Each of three 5 kV boards stands upright in its case and must lift out with its own support. One pattern should serve all three places, 43.5 mm apart, so we need 1,800 a year.

For the first place, with x from the case's centreline, y from its rear and z from the front plate's lower edge: the board is 190 long and 125 high, its back face at x −82 and its lower rear corner at y 121, z 24. M3 holes, along and up from that corner: (6, 6), (6, 66), (100, 6), (184, 6), (184, 119), (116, 74). Live joints on its back need 10 mm to earthed metal.

The tray floor is at z 16.1, with M3 holes at x −85, y 135 and 267. A tie bar lies on top at z 154, and its M3 screw comes down at x −87, y 297. In the other two places, parts of the neighbouring board reach what would be x −97 here. In the first place, the tip of a cover screw reaches x −95.8 at y 176, z 25. Allow 0.5 kg for a finished board, in any position. Fan air flows along y.

The wall must be thin, since only 5 mm lies between the neighbour's parts and the 10 mm kept clear behind the board. 1 mm steel at x −94 to −93 leaves 3 mm to the neighbour, 1.8 mm to the cover screw and 11 mm to the board, so live joints may stand 1 mm proud of its back. The transformer's pins are drawn 1.4 mm proud, so the live ones need trimming. It stands along the air flow and doesn't block it.

Strength isn't the issue. With the case on its side, 5 N at mid-height gives 5 x 138/4 = 170 N mm, about 5 MPa over the 192 mm length.

The foot turns under the board and a single 30 mm tab turns over it, both into space the board leaves free. They are earthed, though, and the tab is only 4 mm above the board and the foot 7 mm below it. The tips of their M3x5 screws come nearer still, to 1 mm above the board and 4 mm below it. Live joints 10 mm in from the board's lower edge, and from its top edge near the tab, clear all of these. They must also stay 10 mm from every standoff. Clinch nuts in the foot and the tab let the screws come from below and above, so the whole card lifts out. Six more 4.2 mm holes take pressed standoffs.

The blank is DC01, laser-cut with two bends, then zinc-plated.

CAD program (FreeCAD, mm):

```python
"""Card bracket."""

import FreeCAD as App
import Part
from FreeCAD import Vector

T, BEND_R, FLANGE, SCREW_IN = 1, 1, 14, 7
RELIEF = BEND_R + 1.5 * T
CLINCH_M3 = 4.2
H = 146.8
PLATE_H = 177
BOTTOM = (PLATE_H - H) / 2
FLOOR = BOTTOM + T
WALL_TOP = 154
WALL_END = 312
TAB_L = 30
CARD_START, CARD_FOOT = 120, 9
CARD_X = -94
HV_BOARD_Y = CARD_START + 1
HV_BOARD_Z = 24
HV_BOARD_HOLES = [(6, 6), (6, 66), (100, 6), (184, 6), (184, 119), (116, 74)]
UP = Vector(0, 0, 1)
RIGHT = Vector(1, 0, 0)

WALL_FOOT = [Vector(CARD_X + CARD_FOOT, y, BOTTOM) for y in (CARD_START + TAB_L / 2, WALL_END - 1.5 * TAB_L)]
WALL_TAB = Vector(CARD_X + SCREW_IN, WALL_END - TAB_L / 2, WALL_TOP - 2 * T)
CARD_POSTS = [Vector(CARD_X - T, HV_BOARD_Y + y, HV_BOARD_Z + z) for y, z in HV_BOARD_HOLES]


def round_bends(sheet, x, radius):
    """Rounds the edges that run along y at x."""
    edges = [e for e in sheet.Edges if e.BoundBox.YLength > T and abs(e.CenterOfMass.x - x) < 0.01]
    return sheet.makeFillet(radius, edges)


def pierce(sheet, places, axis, d):
    return sheet.cut([Part.makeCylinder(d / 2, 3 * T, place, axis) for place in places])


def wall(x, start, foot):
    """An upright wall with a foot, and a tab under the screw that holds its top."""
    toe = x + foot + SCREW_IN
    corners = [
        (toe, FLOOR),
        (x, FLOOR),
        (x, WALL_TOP),
        (x + FLANGE, WALL_TOP),
        (x + FLANGE, WALL_TOP - T),
        (x + T, WALL_TOP - T),
        (x + T, FLOOR + T),
        (toe, FLOOR + T),
    ]
    points = [Vector(px, start, pz) for px, pz in corners]
    section = Part.Face(Part.makePolygon(points + points[:1]))
    sheet = section.extrude(Vector(0, WALL_END - start, 0))
    sheet = round_bends(sheet, x + T, BEND_R)
    sheet = round_bends(sheet, x, BEND_R + T)

    # Only the tab reaches the top
    beside_tab = Part.makeBox(
        FLANGE + 2 * T, WALL_END - TAB_L - start + T, RELIEF + T,
        Vector(x - T, start - T, WALL_TOP - RELIEF),
    )
    return sheet.cut(beside_tab)


part = wall(CARD_X, CARD_START, CARD_FOOT)
part = pierce(part, WALL_FOOT + [WALL_TAB], UP, CLINCH_M3)
part = pierce(part, CARD_POSTS, RIGHT, CLINCH_M3)

result = part
Part.show(result)
```
